Closes the fan end of a servo motor, holds the floating rear bearing and the encoder, and lets cooling air through. Datum: the housing's end face; "in" is toward the rotor.
- Housing bore 171 H7 x 10, sealed. Its outer air grooves lie up to 102 from the axis on all four sides.
- Bearing 80 x 18, from 48 to 66 in, sliding axially, with a 3 mm spring washer behind it. About 530 N radial and 250 N axial; outer ring near 125 °C.
- Encoder: two M3 feet 72 apart on the horizontal, 5 in. Its 15 mm stub passes through.
- Encoder leads leave upward at 31 in.
- The rotor's cage turns up to 71 in. The end winding reaches to 47 in, between 54 and 79 from the axis; its temperature sensor, at (−17, 64), stands up to 29 in with its plug.
- Encoder cover: 170 across, four M4 on a 159 circle, O-ring 142 x 2, seat 8 out.
- Four M8 tie rods with nuts on a 195 circle, first 54.5° from horizontal.
- Fan duct, 214 square, at 24 out: four M5 at (78, 86) and its quarter turns, 4 mm dowels at (73, 73) and (−73, −73).
- 1,000 a year.

The bearing must slide in its seat while hot. Grey iron grows with the bearing's steel ring and does not wear under it, so the shield is sand-cast in iron, hub downward, round one core. The seat is bored to 80.02 mm (G6).

A pot of 134 mm bore with walls of 6.6 mm reaches into the housing. The bearing hub stands on its front, and the encoder's stub and feet have their room inside. Two posts, 12 mm at the top and 28 mm high, bring the encoder's feet up from the pot's floor. An opening 52 mm wide through floor and wall lets the leads out upward.

Outside the pot, four air windows run from 89 to 103 mm off the axis, level with the housing's grooves. They pass round 18 mm bosses for the tie rods, and widen toward the housing by 4° of draft. The 24 mm rim forms the hollow that feeds them.

The model, in CadQuery:

```python
"""Rear shield. It is built from the housing's end face at z = 0, with z away from the rotor and y upward.

A name that ends in _Z is a station measured from the motor's flange face, which lies 465 in."""

import math
import cadquery as cq

PITCH = {3: 0.5, 4: 0.7, 5: 0.8, 6: 1, 8: 1.25, 12: 1.75}
CLEARANCE = {3: 3.4, 4: 4.5, 5: 5.5, 8: 9}
LEAD_IN = 0.5
CORD, CORD_GROOVE_W, CORD_GROOVE_DEEP = 2, 2.7, 1.5  # O-rings, squeezed by a quarter
FRAME = 214
FLANGE_T = 18
TIE_PCD, TIE_ANGLE = 195, 54.5  # M8 tie rods
SAND_DRAFT = 1
WEB_FILLET = 3
REGISTER_D = 171
REGISTER_H = 8
REGISTER_PLAY = 0.02
REGISTER_GROOVE = 2.5  # from the housing's end to the O-ring groove
HOUSING_L = 447
REAR_Z = FLANGE_T + HOUSING_L
REAR_BEARING_D, REAR_BEARING_W = 80, 18
REAR_BEARING_Z = 399
REAR_SEAT_D = REAR_BEARING_D + 0.02
WAVE_H = 3
STUB_RISE = 30
REAR_T, REAR_FLAT, REAR_CORNER_R = 24, 140, 8
REAR_FLOOR, PLENUM, PLENUM_NOTCH, PLENUM_R, PLENUM_FILLET, POT_DRAFT = 10, 205.6, 68, 5, 2, 2
DISC_D, WINDOW_TO, WINDOW_W, WINDOW_R, WINDOW_DRAFT, TIE_BOSS_D = 178, 103, 126, 3, 4, 18  # air windows, as wide as the housing's grooves reach
POT_D, POT_BORE, POT_Z, POT_FLOOR = 146, 134, 424, 8  # reaches into the housing, with the encoder's stub and feet in it and the bearing before it
REAR_HUB_D, REAR_HUB_Z, REAR_BORE = 94, REAR_BEARING_Z - 1, 31
SEAT_D, SEAT_DEEP, NUT_SEAT_D, ENCODER_SEAT_D = 171, 2, 17, 90  # seats of the encoder cover, the tie nuts and the encoder
LEAD_WAY_W, LEAD_WAY_R, LEAD_WAY_Z = 52, 53, 448  # an opening in the pot, for the leads
DUCT_SCREW, DUCT_TAP_DEEP = (78, 86), 13
DOWEL_AT = 73
DOWEL_D = 4
DOWEL_DEEP = 6
DOWEL_PILOT = (3.8, 8)
WINDOW_L = REAR_FLOOR + PLENUM_FILLET
SEAT_Z = REAR_Z + REAR_FLOOR - SEAT_DEEP
ENCODER_Z = POT_Z + POT_FLOOR - SEAT_DEEP + STUB_RISE
POST_D = 12  # two posts on the pot's floor carry the encoder's feet
ENCODER_PCD = 72
ENCODER_TAP_DEEP = 6
COVER_PCD, COVER_TAP_DEEP, COVER_RING_BORE = 159, 9, 142


def polar(r, degrees):
    return r * math.cos(math.radians(degrees)), r * math.sin(math.radians(degrees))


def slope(degrees):
    return math.tan(math.radians(degrees))


def core_d(thread):
    """The tap drill, to a tenth."""
    return math.floor((thread - PITCH[thread]) * 10 + 0.51) / 10 if thread != 12 else 10.2


def drilled_depth(thread, deep):
    return deep + 3 * PITCH[thread]


def tap_hole(thread, deep):
    """The sizes of a blind tapped hole, for cboreHole."""
    return core_d(thread), thread, deep, drilled_depth(thread, deep)


def level(z):
    return cq.Workplane("XY", origin=(0, 0, z))


def half_section(points, rounded=(), radius=0):
    """A section (radius, z), revolved; the corners listed in rounded get the radius."""
    section = cq.Sketch().polygon([*points, points[0]])
    for corner in rounded:
        section = section.vertices(cq.selectors.NearestToPointSelector(corner)).fillet(radius).reset()
    return cq.Workplane("XZ").placeSketch(section).revolve(360, (0, 0, 0), (0, 1, 0))


def ring(outer, inner, high, z=0):
    return level(z).circle(outer / 2).circle(inner / 2).extrude(high)


def four_ways(x, y):
    """A point and its three quarter turns."""
    return [(x, y), (-y, x), (-x, -y), (y, -x)]


def octagon(across, flat):
    return [p for pair in zip(four_ways(across / 2, flat / 2), four_ways(flat / 2, across / 2)) for p in pair]


def register_section(z, way):
    """The outside of a shield's register from the housing's end at z, with its O-ring groove and lead-in."""
    r, root = (REGISTER_D - REGISTER_PLAY) / 2, REGISTER_D / 2 - CORD_GROOVE_DEEP
    steps = [(r, 0), (r, REGISTER_GROOVE), (root, REGISTER_GROOVE), (root, REGISTER_GROOVE + CORD_GROOVE_W), (r, REGISTER_GROOVE + CORD_GROOVE_W),
             (r, REGISTER_H - LEAD_IN), (r - LEAD_IN, REGISTER_H)]
    return [(x, z + way * h) for x, h in steps]


def rear_outline():
    points = octagon(FRAME, REAR_FLAT)
    return cq.Sketch().polygon([*points, points[0]]).vertices().fillet(REAR_CORNER_R).reset()


def cross(across, notch, radius):
    """A square less its four corners."""
    return cq.Sketch().rect(across, 2 * notch).rect(2 * notch, across).clean().vertices().fillet(radius).reset()


def rear_plenum():
    """The hollow behind the floor, open rearward."""
    return (
        level(REAR_T)
        .placeSketch(cross(PLENUM, PLENUM_NOTCH, PLENUM_R))
        .extrude(REAR_FLOOR - REAR_T, taper=POT_DRAFT)
        .faces("<Z").edges().fillet(PLENUM_FILLET)
    )


def rear_window():
    """One of the four air windows at the joint face. They widen from the floor toward the housing, and pass round the tie rods."""
    x, y = polar(TIE_PCD / 2, TIE_ANGLE - 90)
    window = (
        cq.Sketch()
        .push([(WINDOW_TO / 2, 0)]).rect(WINDOW_TO, WINDOW_W)
        .push([cq.Location((0, 0, 0), (0, 0, 1), 180)]).circle(DISC_D / 2, mode="s")
        .push([cq.Location((x, y, 0), (0, 0, 1), 180)]).circle(TIE_BOSS_D / 2, mode="s")
        .push([(x - TIE_BOSS_D, y)]).rect(2 * TIE_BOSS_D, TIE_BOSS_D - 4, mode="s")
        .reset()
        .vertices().fillet(WINDOW_R)
        .reset()
    )
    return cq.Workplane("XY").placeSketch(window).extrude(WINDOW_L, taper=WINDOW_DRAFT)


def pot_outside(front):
    """The half section's outline from the register's end, along the pot and the bearing hub, to front."""
    pot = lambda z: (POT_D / 2 + (REGISTER_H + z) * slope(POT_DRAFT), z)
    hub = lambda z: (REAR_HUB_D / 2 + (z + REAR_Z - REAR_HUB_Z) * slope(POT_DRAFT), z)
    return [pot(-REGISTER_H), pot(POT_Z - REAR_Z), hub(POT_Z - REAR_Z), hub(front), (0, front)]


def pot_room():
    floor = POT_Z + POT_FLOOR - REAR_Z
    corner = (POT_BORE / 2 - (REAR_FLOOR - floor) * slope(POT_DRAFT), floor)
    return half_section([(0, floor), corner, (POT_BORE / 2, REAR_FLOOR), (0, REAR_FLOOR)], [corner], WEB_FILLET)


def encoder_post():
    """As cast, before its top is faced."""
    floor, top = POT_Z + POT_FLOOR - REAR_Z, ENCODER_Z + SEAT_DEEP - REAR_Z
    root = (POST_D / 2 + (top - floor) * slope(POT_DRAFT), floor)
    foot = root[0] + WEB_FILLET + 1
    return half_section([(0, floor - 1), (foot, floor - 1), (foot, floor), root, (POST_D / 2, top), (0, top)], [root], WEB_FILLET)


def lead_way():
    """The opening through the pot's floor and wall."""
    high = POT_D / 2 - LEAD_WAY_R + 10
    return (
        cq.Workplane("XY", origin=(0, LEAD_WAY_R + high / 2, POT_Z - REAR_Z))
        .placeSketch(cq.Sketch().rect(LEAD_WAY_W, high).vertices().fillet(4).reset())
        .extrude(LEAD_WAY_Z - POT_Z, taper=POT_DRAFT)
    )


hub_end, seat = REAR_HUB_Z - REAR_Z, REAR_BEARING_Z + REAR_BEARING_W + WAVE_H - REAR_Z
floor, encoder_floor = SEAT_Z - REAR_Z, ENCODER_Z - REAR_Z
outside, window, post = pot_outside(hub_end), rear_window(), encoder_post()

shield = cq.Workplane("XY").placeSketch(rear_outline()).extrude(REAR_T, taper=SAND_DRAFT)

# plenum and air windows
shield = shield.cut(rear_plenum())
for turn in (0, 90, 180, 270):
    shield = shield.cut(window.rotate((0, 0, 0), (0, 0, 1), turn))

# register, pot, posts and hub
shield = (
    shield
    .union(half_section([(0, 0), *register_section(0, -1), *outside], outside[:3], WEB_FILLET))
    .cut(pot_room())
    .union(post.translate((ENCODER_PCD / 2, 0, 0)))
    .union(post.translate((-ENCODER_PCD / 2, 0, 0)))
    .cut(lead_way())
)

# seats of the bearing, the encoder and its cover
shield = shield.cut(
    half_section([(0, hub_end), (REAR_SEAT_D / 2 + LEAD_IN, hub_end), (REAR_SEAT_D / 2, hub_end + LEAD_IN), (REAR_SEAT_D / 2, seat), (REAR_BORE / 2, seat),
                  (REAR_BORE / 2, encoder_floor), (ENCODER_SEAT_D / 2, encoder_floor), (ENCODER_SEAT_D / 2, floor),
                  (SEAT_D / 2, floor), (SEAT_D / 2, REAR_T), (0, REAR_T)])
)
groove = COVER_RING_BORE + CORD
shield = shield.cut(ring(groove + CORD_GROOVE_W, groove - CORD_GROOVE_W, CORD_GROOVE_DEEP, floor - CORD_GROOVE_DEEP))

shield = (
    shield
    .copyWorkplane(level(REAR_T))
    .polarArray(TIE_PCD / 2, TIE_ANGLE, 360, 4)
    .cboreHole(CLEARANCE[8], NUT_SEAT_D, REAR_T - floor)
    .copyWorkplane(level(floor))
    .polarArray(COVER_PCD / 2, 0, 360, 4)
    .cboreHole(*tap_hole(4, COVER_TAP_DEEP))
    .copyWorkplane(level(encoder_floor))
    .polarArray(ENCODER_PCD / 2, 0, 360, 2)
    .cboreHole(*tap_hole(3, ENCODER_TAP_DEEP))
    .copyWorkplane(level(REAR_T))
    .pushPoints(four_ways(*DUCT_SCREW))
    .cboreHole(*tap_hole(5, DUCT_TAP_DEEP))
    .copyWorkplane(level(REAR_T))
    .pushPoints(four_ways(DOWEL_AT, DOWEL_AT)[::2])
    .cboreHole(DOWEL_PILOT[0], DOWEL_D, DOWEL_DEEP, DOWEL_PILOT[1])
)

result = shield
```
